A folding stay, 192 mm between its end pivots, props the lid of a parts washer. Each half is an end arm joined to a knee link by two 3 mm rivets. In the lower half these rivets melt at 79 °C, and arm and link must then part freely. One arm design has to serve both halves. Lengths count from the end pivot.

- **End pivot:** a 5 mm shoulder, with 2.2 mm between washer and rivet head. This gap lies in the plane of the knee link.
- **Knee link:** a strip 12 mm wide and 2 mm thick that ends at 46 mm. Its 3.1 mm holes are at 51 and 61 mm, in line with the pivot.
- **Loads:** 5 N along the stay from the lid; folding the knee by hand bends the joint with about 160 N mm in the strip's plane.
- **Room:** when folded, the other half lies alongside, its centre line 15 mm away at 66 mm and further off toward the pivot.

It works above water-based cleaner. Make 40,000 a year.

Pivot and link lie in one plane, yet the arm must overlap the link. So the arm is a strip with a joggle of one thickness, 2 mm. The slope of 25 degrees ends at about 45 mm, just short of the link's end, and the lap beyond it is flat. Nothing hooks the two together, so they part when the rivets melt.

I stamp it from 2 mm DC01 in a progressive die and zinc plate it against the splashes. That thickness leaves 0.2 mm of play under the pivot's head, and a 5.3 mm hole lets the arm turn on its 5 mm shoulder.

The strip is 12 mm wide, which leaves 3 mm to the other half when the stay is folded. Strength isn't the limit: 160 N mm over 2 x 12² / 6 = 48 mm³ is about 3 N/mm². The lap holes are 3.1 mm, and the strip ends 5 mm past the last one. The pivot end is fully round.

CAD program (OpenSCAD, mm):

```openscad
// Stay arm.

$fn = 96;

STRIP_T = 2;
STRIP_W = 12;
ARM_L = 66;
JOGGLE_AT = 40.5;
JOGGLE_ANGLE = 25;
LAP_HOLES = [51, 61];
LAP_RIVET = 3;
PIVOT_D = 5;
PIVOT_PLAY = 0.3;
RIVET_PLAY = 0.1;
LAP_HOLE = LAP_RIVET + RIVET_PLAY;

END_R = 1;
BEND_R = 1.5 * STRIP_T;  // at the middle of the strip
eps = 0.01;

function lean(height, angle) = height * tan(angle);

function arc(centre, r, from, to, steps = 12) =
    [for (i = [0:steps]) let (a = from + (to - from) * i / steps)
        centre + r * [cos(a), sin(a)]];

MID = STRIP_T / 2;
JOGGLE_END = JOGGLE_AT + lean(STRIP_T, 90 - JOGGLE_ANGLE);
BEND_SETBACK = BEND_R * tan(JOGGLE_ANGLE / 2);

// one face of the folded strip, at a height d above its middle line
function face(d) = concat(
    [[-STRIP_W / 2 - eps, MID + d]],
    arc([JOGGLE_AT - BEND_SETBACK, MID + BEND_R], BEND_R - d, -90, JOGGLE_ANGLE - 90),
    arc([JOGGLE_END + BEND_SETBACK, MID + STRIP_T - BEND_R], BEND_R + d, JOGGLE_ANGLE + 90, 90),
    [[ARM_L + eps, MID + STRIP_T + d]]
);

module folded(width) {
    bottom = face(-STRIP_T / 2);
    top = face(STRIP_T / 2);
    rotate([90, 0, 90])
        linear_extrude(width, center = true)
            polygon(concat(bottom, [for (i = [len(top) - 1:-1:0]) top[i]]));
}

module outline() {
    intersection() {
        offset(r = END_R) offset(delta = -END_R)
            translate([-STRIP_W / 2, -STRIP_W / 2])
                square([STRIP_W, ARM_L + STRIP_W / 2]);
        // the pivot end is round
        hull()
            for (y = [0, ARM_L])
                translate([0, y]) circle(d = STRIP_W + 0.01);
    }
}

module arm() {
    intersection() {
        folded(STRIP_W + 2 * eps);
        translate([0, 0, -eps])
            linear_extrude(2 * STRIP_T + 2 * eps)
                difference() {
                    outline();
                    circle(d = PIVOT_D + PIVOT_PLAY);
                    for (y = LAP_HOLES)
                        translate([0, y]) circle(d = LAP_HOLE);
                }
    }
}

arm();
```
